A 17.6 kg robotic mower climbs 15° of damp lawn on two driven wheels, and this part gives each its grip. A wheel bears about 58 N and pushes with 31 N, or 62 N when the other slips. The rim is glass-filled polypropylene: a drum 192 mm across and 44 mm wide, with a 3 mm deep step at its outer face that runs in to 175 mm diameter. The axle is 105 mm above the lawn. In a bump the mower's hood comes to within 108 mm of the axle. Turf must not be torn in turns. 30,000 pieces are needed a year.

The tyre must never creep on its rim, so I mould it straight over the drum in a TPE that bonds to polypropylene. It also fills the step on the outer face, which covers the edge of the joint.

The band is 4 to 5 mm thick, and lugs rise about 4 mm from it to a radius of 105 mm. That sets the axle's height and leaves 3 mm to the hood in a bump.

There are 48 lugs in two staggered rows of 24, slanted by about 37°. Each row's pitch is π × 210 / 24 = 27 mm, and the stagger brings a new lug to the ground every 14 mm, so the wheel runs evenly. The slant gives hold sideways as well as forward.

The lugs' flanks lean by 27°. Four slides draw outward to free them, and the soft material gives where a flank near a slide's edge still catches.

CAD program (build123d, mm):

```python
"""Tyre."""

import math
from build123d import *

AXLE_Z = 105
WHEEL_W = 44
TREAD_R = 100.5
DRUM_R = 96
RIM_R = 87.5
LUGS, LUG_SLANT = 24, 40


def outline(corners, grow=0, plane=Plane.XY):
    """A closed wire through corners (u, v) or (u, v, radius), counter-clockwise, moved outward by grow."""
    edges, ends = [], []
    for k, corner in enumerate(corners):
        before, at, after = (Vector(*c[:2]) for c in (corners[k - 1], corner, corners[(k + 1) % len(corners)]))
        a, b = (at - before).normalized(), (after - at).normalized()
        turn = math.atan2(a.cross(b).Z, a.dot(b))
        out = Vector(a.Y + b.Y, -a.X - b.X).normalized()
        at += out * (grow / math.cos(turn / 2))
        r = max(corner[2] + grow * math.copysign(1, turn), 0.3) if len(corner) > 2 else 0
        back = r * math.tan(abs(turn) / 2)
        ends.append((at - a * back, at - out * math.copysign(r / math.cos(turn / 2) - r, turn) if r else None, at + b * back))
    for (start, middle, end), following in zip(ends, ends[1:] + ends[:1]):
        if middle is not None:
            edges.append(Edge.make_three_point_arc(*map(plane.from_local_coords, (start, middle, end))))
        if (following[0] - end).length > 1e-6:
            edges.append(Edge.make_line(plane.from_local_coords(end), plane.from_local_coords(following[0])))
    return Wire(edges)


def prism(corners, z0, z1, draft=0, grow=0, plane=Plane.XY):
    """The outline at z0, carried to z1 and narrowing on the way by the draft angle."""
    face = Face(outline(corners, grow, plane.offset(z0)))
    if not draft:
        return Solid.extrude(face, plane.z_dir * (z1 - z0))
    return Solid.make_loft([face.outer_wire(), outline(corners, grow - abs(z1 - z0) * math.tan(math.radians(draft)), plane.offset(z1))], ruled=True)


def turned(corners):
    """A body of revolution about z, from corners (r, z) or (r, z, radius)."""
    return Solid.revolve(Face(outline(corners, plane=Plane.XZ)), 360, Axis.Z)


def around(radius, count, start=0, x=0, y=0):
    return [(x + radius * math.cos(a), y + radius * math.sin(a)) for a in (math.radians(start + 360 * k / count) for k in range(count))]


TYRE_STEP = (RIM_R + 0.1, -3, 2)  # where the tyre's side wall ends on the rim

slant = 0.5 * WHEEL_W * math.tan(math.radians(LUG_SLANT))
with BuildPart() as tyre:
    add(turned([(DRUM_R + 0.4, -WHEEL_W), (TREAD_R, -WHEEL_W), (TREAD_R + 0.4, -WHEEL_W / 2), (TREAD_R, 0), (RIM_R, 0), TYRE_STEP, (DRUM_R - 0.2, -3)]))
    lugs = []
    for k in range(2 * LUGS):  # two staggered rows
        (u, v), edge = around(1, 2 * LUGS, 270)[k], -WHEEL_W * (k % 2)
        middle = -WHEEL_W / 2 + (-0.5 if k % 2 else 0.5)
        way = 1 if k % 2 else -1
        corners = [(slant / 2 - 5.5, edge - way * 5), (slant / 2 + 8.5, edge - way * 5), (6 - slant / 2, middle), (-6 - slant / 2, middle)]
        lugs.append(prism(corners[::way], TREAD_R - 1.8, AXLE_Z + 0.3, 27, plane=Plane((0, 0, 0), x_dir=(-v, u, 0), z_dir=(u, v, 0))))
    envelope = turned([(TREAD_R - 2.5, -WHEEL_W), (AXLE_Z - 0.3, -WHEEL_W), (AXLE_Z, -WHEEL_W / 2), (AXLE_Z - 0.3, 0), (TREAD_R - 2.5, 0)])
    add([lug & envelope for lug in lugs])

result = tyre.part
```
